This is the friction layer of a hand brake that holds a toothed belt while a camera slider is carried or stands upright without power. It presses on the flat upper faces of two belt wheels.

Take the shoe's centre as the datum. The shoe is 15 x 44 mm with 3.5 mm corners, and the lining is fixed under it. The wheels are 25 mm across, with axes at (-5, ±13.5). Each has a 10 mm recess in its face, out of which a fixed screw head stands 0.4 mm. A second screw head, 3.8 mm across, stands 0.4 mm out of the shoe's centre.

With the brake open there are 3.5 mm between shoe and wheels. The knob closes this by 1.1 mm and then meets a stop. The brake must hold 63 N of belt pull and turn freely when open. Dry, 0 to 40 °C. Quantity: 1,500 a year.

With a fixed stroke, thickness decides everything. A 3 mm lining leaves 0.5 mm of air when open and is squeezed by 0.6 mm when closed. Sheet of this kind can be 0.35 mm off, so even a thin one still grips and a thick one still clears.

A hard friction material would turn that same error into either no force or far too much. I use soft NBR rubber, 40 Shore A, cut from sheet with a steel-rule die and glued to the shoe. I estimate 185 N on each wheel; the holding force is to be tested.

The outline follows the shoe. Two 10 mm cut-outs over the wheel axes keep the rubber off the fixed screw heads, and they run out through one long edge. A 6 mm hole in the middle clears the shoe's own screw, whose head is well within the lining's thickness.

CAD program (CadQuery, mm):

```python
"""Brake lining."""

import cadquery as cq

WHEEL_Y = 13.5
IDLER_X = 350.5
LIP_D = 10
KNOB_X = 355.5
SHOE = (15, 44, 3.5)
LINING_T = 3
LINING_HOLE = 6

length, width, r = SHOE

result = (
    cq.Workplane("XY")
    .box(length, width, LINING_T, centered=(True, True, False))
    .edges("|Z")
    .fillet(r)
    .faces(">Z")
    .workplane()
    .hole(LINING_HOLE)
    .pushPoints([(IDLER_X - KNOB_X, y) for y in (WHEEL_Y, -WHEEL_Y)])
    .hole(LIP_D)
)
```
